- Closes a screw's upper bearing from below, holds the top of a guide rod, and ends the rise of a printer's gantry at the left.
- Datum: the lead screw's axis at the underside of the bearing bracket; x outward, y to the rear, z up, in mm.
- Bearing: outer ring 22 across, resting at z = 0; inner ring 12.5, turning with a 12 mm sleeve that passes down through the cover.
- The upright's front face is at y = 20.
- Rod: 8 in diameter at (16.5, -1), top at z = -1, to be held without play.
- The gantry's brass nut, with a flange 22 across round the screw, must stop at z = -43.5.
- A collar 14 across turns on the screw between z = -18 and -10.
- M3 screws join cover and bracket: from above at (-9, 14), from below at (9, -12).
- Bearing load 20 N down; 133 N if the nut stalls against its stop.
- 20 a year, left hand.

Three jobs meet in one 10 mm plate with a boss hanging from it. The plate carries the bearing's outer ring round an 18 mm opening that clears the sleeve. It butts against the upright, which keeps it from turning.

The rod is pressed into a seat reamed to 7.95 mm through the plate. Below that the hole widens to 8.4 mm, so the long boss need not be accurate.

The boss is 14 mm across and ends at z = -43.5. It overlaps the nut's flange by 1.5 mm and still clears the turning collar by 2.5 mm. At stall the contact is about 6.8 mm², so 133 / 6.8 = 20 MPa, acceptable for a rare stop in PETG.

An insert takes the screw from above, and a plain hole passes the one from below. The piece is printed on its top face, so that the bearing's rest is flat and the boss stands upright.

The model, in CadQuery:

```python
"""Upper Z cover left. It is drawn right-handed, with x outward, and mirrored at the end, so that outward is -x in the result."""

import cadquery as cq

M3 = 3.4
ROD_PRESS = 0.05
INSERT_D, INSERT_DEEP = 4, 5.5                  # M3 heat-set insert
RAIL_H = 40
RAIL_Z = 20
RAIL_TOP = RAIL_Z + RAIL_H
UPRIGHT_L, UPRIGHT_W = 250, 60
TOP_Z = RAIL_TOP + UPRIGHT_L
ROD_D = 8
BEARING_D = 22
NUT_T = 3.5
SCREW_Y = -50
Z_ROD = (16.5, -1)
Z_ROD_WAY_D = 8.4
Z_RANGE = (-73, 37)
Z_SOCKET_D = 14                                 # round the rod's upper end
UPPER_OUTLINE = [(-22, 40), (-22, -1), (-5, -17), (13, -17), (25, -4), (25, 18), (0, 40)]
UPPER_COVER_SCREW = (-9, 14)
UPPER_COVER_T = 10
UNDER_COVER_SCREW = (9, -12)                    # from below
X_Z = 191.5
END_TOP = 32.5
NUT_SPACER_T = 2
NUT_Z = X_Z + END_TOP + NUT_SPACER_T
LEAD_IN = 0.5


def rod_bore(socket):
    """The rod's press fit in the plate and its wider way below, with a chamfer at the mouth of each."""
    press_r, way_r = (ROD_D - ROD_PRESS) / 2, Z_ROD_WAY_D / 2
    return (
        cq.Workplane("XZ", origin=(*Z_ROD, 0))
        .polyline([
            (0, 0),
            (press_r, 0),
            (press_r, -UPPER_COVER_T + way_r - press_r),
            (way_r, -UPPER_COVER_T),
            (way_r, socket + LEAD_IN),
            (way_r + LEAD_IN, socket),
            (0, socket),
        ])
        .close()
        .revolve(360, (0, 0), (0, 1))
    )


def make_upper_z_cover_right():
    socket = NUT_Z + NUT_T + Z_RANGE[1] - TOP_Z
    upright = (
        cq.Workplane("XY")
        .box(60, 30, UPPER_COVER_T, centered=(True, False, False))
        .translate((0, -UPRIGHT_W / 2 - SCREW_Y, -UPPER_COVER_T))
    )
    return (
        cq.Workplane("XY")
        .polyline(UPPER_OUTLINE).close().extrude(-UPPER_COVER_T)
        .cut(upright)                                                   # butts against the upright
        .union(cq.Workplane("XY").center(*Z_ROD).circle(Z_SOCKET_D / 2).extrude(socket))  # the nut ends its rise against this
        .pushPoints([(0, 0)]).hole(BEARING_D - 4)
        .pushPoints([UNDER_COVER_SCREW]).hole(M3)
        .cut(rod_bore(socket))
        .pushPoints([UPPER_COVER_SCREW]).hole(INSERT_D, INSERT_DEEP + 0.5)
    )


result = make_upper_z_cover_right().mirror("YZ")
```
